Please design the four-sided stud on top of a prosthetic knee, by which the upper leg is aligned and held. Heights are from the knee axis.

The knee's head is 7075 aluminium. On the leg's axis it offers solid metal from 11.5 mm, where the axle's bore begins, up to its domed top at 21.5 mm. The receiver above clamps with four M8 screws, each pressing 9.4 kN on a flat at height 29.5 mm. The standard asks for flats undercut by 14° and 17 mm across the top, at 33.5 mm. The receiver seats on the dome at about 15 mm radius.

The stud is pulled upward by the screws, must hold the joint closed under 100 N m, and must never turn in the head, even under 80 N m. The flats have to point square to the knee axis. Sweat reaches it. 1,500 a year.

Four screws at 9.4 kN on 14° flats pull with 4 × 9.4 × sin 14° = 9.1 kN. The wearer's 100 N m at 15 mm radius ask for 6.7 kN, so the joint stays closed.

Screw points would dent aluminium, so the stud is a separate piece in stainless 420, turned and hardened to 34 HRC. It has an M16 × 1 thread and ends at 11.6 mm, just clear of the axle's bore. Screwed home at 60 N m it is preloaded to about 19 kN, twice the pull. A 21 mm collar, 3.5 mm thick, seats on the head at 19 mm, and a rounded relief of 14.6 mm lies under it.

A thread stops at any angle. So the stud goes into its own head while still round, and only then are the flats milled and a 4 mm hole drilled across at 15.2 mm. A heavy spring pin there holds 5.6 kN × 16 mm = 90 N m. Stud and head stay a pair.

CAD program (CadQuery, mm):

```python
"""Pyramid."""

import math
import cadquery as cq

PYRAMID_D, PYRAMID_FLATS, PYRAMID_SLOPE = 21, 17, 14
PYRAMID_FOOT, PYRAMID_TOP, PYRAMID_BORE, PYRAMID_BLEND = 22.5, 33.5, (4, 5), 1
PYRAMID_NECK = PYRAMID_FLATS / 2 - (PYRAMID_TOP - PYRAMID_FOOT) * math.tan(math.radians(PYRAMID_SLOPE))
PYRAMID_CROWN = [(PYRAMID_D / 2, PYRAMID_TOP - 0.5), (PYRAMID_D / 2 - 0.5, PYRAMID_TOP)]
STUD_D, STUD_END, STUD_SEAT = 16, 11.6, 19
LOCK_PIN_D = 4
LOCK_PIN_Z = 15.2
PYRAMID_OUT = [(STUD_D / 2 - 0.7, STUD_END), (STUD_D / 2, STUD_END + 0.7), (STUD_D / 2, STUD_SEAT), (PYRAMID_D / 2, STUD_SEAT), *PYRAMID_CROWN]
PYRAMID_RELIEF = (14.6, STUD_SEAT - 1.5, 1.5, 0.6)  # grooves are (root diameter, lower edge, width), and a fourth figure rounds the root


def turn(points):
    """Revolves a closed (radius, z) outline about z."""
    return cq.Workplane("XZ").polyline(points).close().revolve(360, (0, 0, 0), (0, 1, 0))


def groove(root, z, width, blend):
    ring = turn([(root / 2, z), (40, z), (40, z + width), (root / 2, z + width)])
    return ring.edges("%CIRCLE").edges(cq.selectors.RadiusNthSelector(0)).fillet(blend)


def pointed_bore(top, d, depth):
    """A hole down from the top, with a 118 degree end."""
    return turn([(0, top), (d / 2, top), (d / 2, top - depth), (0, top - depth - 0.3 * d)])


flank = (
    cq.Workplane("XZ")
    .polyline([(PYRAMID_NECK, PYRAMID_FOOT), (15, PYRAMID_FOOT), (15, PYRAMID_TOP), (PYRAMID_FLATS / 2, PYRAMID_TOP)])
    .close()
    .extrude(15, both=True)
    .edges("<X")
    .fillet(PYRAMID_BLEND)
)
lock_pin = cq.Workplane("XZ", origin=(0, 0, LOCK_PIN_Z)).circle(LOCK_PIN_D / 2).extrude(STUD_D, both=True)

stud = turn([(0, STUD_END), *PYRAMID_OUT, (0, PYRAMID_TOP)])
for k in range(4):
    stud = stud.cut(flank.rotate((0, 0, 0), (0, 0, 1), 90 * k))
stud = stud.cut(groove(*PYRAMID_RELIEF))
stud = stud.cut(pointed_bore(PYRAMID_TOP, *PYRAMID_BORE))
stud = stud.cut(lock_pin)

result = stud
```
